String sensors round a walking robot's ankle are kept taut by rubber lines, and this plate, level above the ankle, holds their posts and a small circuit board. About the leg's axis it rests on four M3 pillars on a 46 mm square, carries four M3 posts on a 60 mm square and lets 1.2 mm lines pass on a 68 mm square, each pulling under 2 N. The leg's 42 mm flange must lift out through it, and a key must pass at four places on a 50 mm circle, on the diagonals. The board, 39 × 17 mm, lies centred 31.5 mm behind the axis, with M3 screws 15 mm to each side and 27.5 mm back. Under it, rows of six and nine soldered tails at 2.5 mm pitch, 28 and 35.5 mm back, stand out by 1.8 mm. Live leads run close by. Two a year.

Live leads and bare solder tails call for an insulator, and every feature goes straight through, so I laser-cut the plate from cast acrylic. It is clear, so the strings below stay in view.

Three millimetres of thickness is enough for lines that pull under 2 N, and deeper than the 1.8 mm tails. The tails drop into two slots, 3 wide, so the board lies flat without spacers.

The plate is 80 square, which leaves 4.5 mm outside the line holes. A central hole of 43 passes the 42 mm flange, and four notches 5 wide run out from it along the diagonals for the key. All M3 holes are 3.4 and the line holes 3. The narrowest web, between a post's hole and a line's, is about 2.5 mm, so the posts' nuts are tightened gently, since acrylic cracks at its holes.

The model, in FreeCAD:

```python
"""Tensioner plate. The two slots take the soldered tails under the ankle board."""

import FreeCAD as App
import Part
from FreeCAD import Vector

CLEARANCE = {3: 3.4, 4: 4.5, 8: 9}
SHEET_T = 3
SENSOR_CIRCLE = 50
CLEAR_W = 80
CLEAR_CORNER = 2
CLEAR_HOLE_D = 43               # the leg's flange lifts out through the hole
KEY_WAY_W = 5
STRING_GRID = 68
PILLAR_GRID = 46
LINE_HOLE_D = 3
HOOK_GRID = 60
XH_PITCH = 2.5
XH_ROW = 0.525
ANKLE_WAYS = 6
STRING_WAYS = 9
ANKLE_BOARD_Y = 31.5
ANKLE_BOARD_SCREWS = [(-15, -4), (15, -4)]
OUTLET_AT, STRINGS_AT, TAIL_SLOT_W = (0, -4), (0, 3.5), 3
Z = Vector(0, 0, 1)


def square(side, other=None):
    """The four corners of a centred pattern."""
    return [(i * side / 2, j * (other or side) / 2) for i, j in ((-1, -1), (1, -1), (1, 1), (-1, 1))]


def hole(d, x, y):
    """A round cutter through the sheet."""
    return Part.makeCylinder(d / 2, SHEET_T, Vector(x, y, 0))


def slot(centres, width):
    """A slot cutter through the sheet, along x and centred on the origin."""
    a, r = centres / 2, width / 2
    wire = Part.Wire([
        Part.LineSegment(Vector(-a, -r, 0), Vector(a, -r, 0)).toShape(),
        Part.Arc(Vector(a, -r, 0), Vector(a + r, 0, 0), Vector(a, r, 0)).toShape(),
        Part.LineSegment(Vector(a, r, 0), Vector(-a, r, 0)).toShape(),
        Part.Arc(Vector(-a, r, 0), Vector(-a - r, 0, 0), Vector(-a, -r, 0)).toShape(),
    ])
    return Part.Face(wire).extrude(Vector(0, 0, SHEET_T))


def clear_plan(way_w):
    """The plate's outline: open for the leg's flange and, along the diagonals, for the key."""
    plan = Part.makeBox(CLEAR_W, CLEAR_W, SHEET_T, Vector(-CLEAR_W / 2, -CLEAR_W / 2, 0))
    corners = [e for e in plan.Edges if abs(e.CenterOfMass.z - SHEET_T / 2) < 1e-6]
    plan = plan.makeFillet(CLEAR_CORNER, corners)
    # the cylinder's seam falls inside a key way
    plan = plan.cut(hole(CLEAR_HOLE_D, 0, 0).rotated(Vector(0, 0, 0), Z, 45))
    for angle in (45, 135):
        plan = plan.cut(slot(SENSOR_CIRCLE, way_w).rotated(Vector(0, 0, 0), Z, angle))
    return plan


plate = clear_plan(KEY_WAY_W)

cutters = [hole(CLEARANCE[3], x, y) for x, y in square(PILLAR_GRID) + square(HOOK_GRID)]
cutters += [hole(LINE_HOLE_D, x, y) for x, y in square(STRING_GRID)]
cutters += [hole(CLEARANCE[3], x, ANKLE_BOARD_Y + y) for x, y in ANKLE_BOARD_SCREWS]
for ways, (x, y) in ((ANKLE_WAYS, OUTLET_AT), (STRING_WAYS, STRINGS_AT)):
    tails = slot((ways - 1) * XH_PITCH, TAIL_SLOT_W)
    cutters.append(tails.translated(Vector(x, ANKLE_BOARD_Y + y + XH_ROW, 0)))

result = plate.cut(cutters).removeSplitter()
Part.show(result)
```
